- A pull-out shelf for culture plates (127.76 x 85.48 mm), 90 mm dishes and flasks in a CO2 incubator. Warm, moist air must rise through it.
- Area: at least 0.22 m². Load: 4 kg, also when drawn out 225 mm.
- It slides on two side ledges, whose inner edges are 541 mm apart, between webs 583 mm apart.
- Datum: the ledges' front ends. Hold-down rails lie 13.5 mm above the ledges, from 66 to 386 mm behind the datum, and reach 6 mm in from each web. They must keep the drawn tray from tipping.
- Pushed home, the tray must stop against the ledges' front ends.
- Depth available: from 27 mm ahead of the datum to 458 mm behind it.
- It lifts out by hand, is wiped with 70% ethanol and goes into an autoclave at 121 °C.
- 10,000 a year.

Flat, perforated sheet suits any vessel, so there are no nests. I use 1 mm stainless 304 for the autoclave, laser cut, folded and polished. At 580 x 450 mm it gives 0.26 m² and has 1.6 mm of play at each web.

The 336 holes are 10 mm in diameter at 26 mm pitch. The outermost end 5.6 mm inside the ledges, so no hole edge drags on them.

With its own 2 kg, the tray bears 59 N. Flat sheet would sag 5 × 59 × 541³ / (384 × 200,000 × 37.5) = 16 mm. Front and rear are therefore folded to 12 mm, which stiffens both edges.

The front fold turns down. Vessels slide off over it, fingers can grip it, and its bend stops on the ledge ends. The rear fold turns up.

The sides also turn up 12 mm and run under the rails with 1.5 mm to spare. When the tray is drawn out, 154 mm of each side is still under its rail.

The part in build123d (millimetres):

```python
"""Tray. The origin is the middle of the sheet's underside, which lies on the ledges; the front is +y.
With the tray pushed home, the ledges' front ends are at y = 223."""

from build123d import *

T = 1
TRAY = (580, 450, 12)
TRAY_HOLE = 10
TRAY_PITCH = 26
AXES = {"x": (1, 0, 0), "y": (0, 1, 0), "z": (0, 0, 1)}
CUT = Mode.SUBTRACT


def across(axis, at):
    return {"x": Plane.YZ.offset(at), "y": Plane.XZ.offset(-at), "z": Plane.XY.offset(at)}[axis]


def prism(axis, span, sketch, mode=Mode.ADD):
    with BuildPart() as body:
        with BuildSketch(across(axis, span[0])):
            add(sketch)
        extrude(amount=span[1] - span[0], dir=AXES[axis])
    add(body.part, mode=mode)


def outline(points):
    with BuildSketch() as sketch:
        with BuildLine():
            Polyline(*points, close=True)
        make_face()
    return sketch.sketch


def folded(axis, span, t, path):
    """Folded sheet, lying to the left of the path; the inside radius is one thickness."""
    near = [Vector(p) for p in path]
    left = [(b - a).normalized().rotate(Axis.Z, 90) for a, b in zip(near, near[1:])]
    far = [p + (m + n) * t / (1 + m.dot(n)) for p, m, n in zip(near, left[:1] + left, left + left[-1:])]
    bends = [(p, q) if m.cross(n).Z > 0 else (q, p) for p, q, m, n in zip(near[1:], far[1:], left, left[1:])]
    with BuildSketch() as section:
        add(outline(near + far[::-1]))
        for outer, inner in bends:
            fillet(section.vertices().sort_by_distance(outer)[0], 2 * t)
            fillet(section.vertices().sort_by_distance(inner)[0], t)
    prism(axis, span, section.sketch)


x, y, high = TRAY[0] / 2, TRAY[1] / 2, TRAY[2]
with BuildPart() as tray:
    folded("y", (2.5 - y, y - 2.5), T, [(-x, high), (-x, 0), (x, 0), (x, high)])
    folded("x", (2.5 - x, x - 2.5), T, [(-y, high), (-y, 0), (y - T, 0), (y - T, T - high)])
    with GridLocations(TRAY_PITCH, TRAY_PITCH, 21, 16):
        Cylinder(TRAY_HOLE / 2, 4 * T, mode=CUT)

result = tray.part
```
